On a tracked mower, the plate that carries a track's drive is folded at its front into a heel, and the track beam is welded to the heel's other side. The inside of this fold needs stiffening.

- The two faces meet at 70 degrees. The inside radius is 23 mm and runs out 33 mm from the sharp corner, on both faces.
- The heel ends 97 mm from that corner.
- On the plate, the flange of the axle housing begins 106 mm from the corner and must stay removable.
- Plate and heel are 10 mm thick, 64 mm high at the fold, of weldable steel with 355 MPa yield. Where the housing's flange begins, the plate is about 207 mm high.
- The track's pull tries to close the fold with 800 N·m; a second stiffener at the upper edge takes half.
- Mud and stones. 400 a year.

Left alone, the fold would give way: 800 N·m over 64 × 10² / 6 = 1,067 mm³ is 750 MPa. A flat rib across the inside of the corner adds depth where the plate has none.

I cut it from 8 mm S355, like the plates that it joins. It touches each face only from 35 mm out, so it bridges the radius and needs no fitted curve. On the heel it reaches 87 mm, which leaves 10 mm for the weld to run round. On the plate it stops at 96 mm, which leaves 10 mm before the housing's flange too. At 103 mm there would be only 3 mm, and a 5 mm fillet round this end would hold the flange off the plate.

From the heel it tapers to 12 mm at the housing. Halfway along the taper it is still about 47 mm deep: 400 N·m over 8 × 47² / 6 = 2,945 mm³ is 136 MPa, before the plate's own help is counted. Past the rib's end the plate is 207 mm high, and could take the whole moment alone: 800 N·m over 207 × 10² / 6 = 3,450 mm³ is 232 MPa.

The model, in CadQuery:

```python
"""Heel rib, drawn where it sits in the machine: x runs outward from the machine's middle, u to the rear along the track beam.

The fold's sharp corner is at x = 490, u = 655.15; the plate's outer face, which is inside the fold, lies at x = 490."""

import math
import cadquery as cq


def sin(degrees):
    return math.sin(math.radians(degrees))


def cos(degrees):
    return math.cos(math.radians(degrees))


def polar(length, degrees, start=(0, 0)):
    return start[0] + length * cos(degrees), start[1] + length * sin(degrees)


BEAM_TURN = 20
DRIVE_X = 490
HEEL_U = 688
HEEL_BEND = 23
RIB_T, RIB_ENDS_U = 8, (800, 751)  # the ribs on the heel and in its corner end short of the axle housing; the second leaves 10 for its weld


def on_heel(along, out=0):
    """(x, u) of a point on the drive plate's folded heel, that far from its inner face."""
    return polar(along, BEAM_TURN, polar(HEEL_BEND + out, BEAM_TURN - 90, (DRIVE_X + HEEL_BEND, HEEL_U)))


end = RIB_ENDS_U[1]
rib = (
    cq.Workplane("XY")
    .workplane(offset=-RIB_T / 2)
    .polyline([(DRIVE_X, end), (DRIVE_X, HEEL_U + 2), on_heel(2), on_heel(54), (DRIVE_X + 12, end)])
    .close()
    .extrude(RIB_T)
    .edges("|Z")
    .edges(cq.selectors.NearestToPointSelector((DRIVE_X + 12, end, 0)))
    .fillet(4)
)

result = rib
```
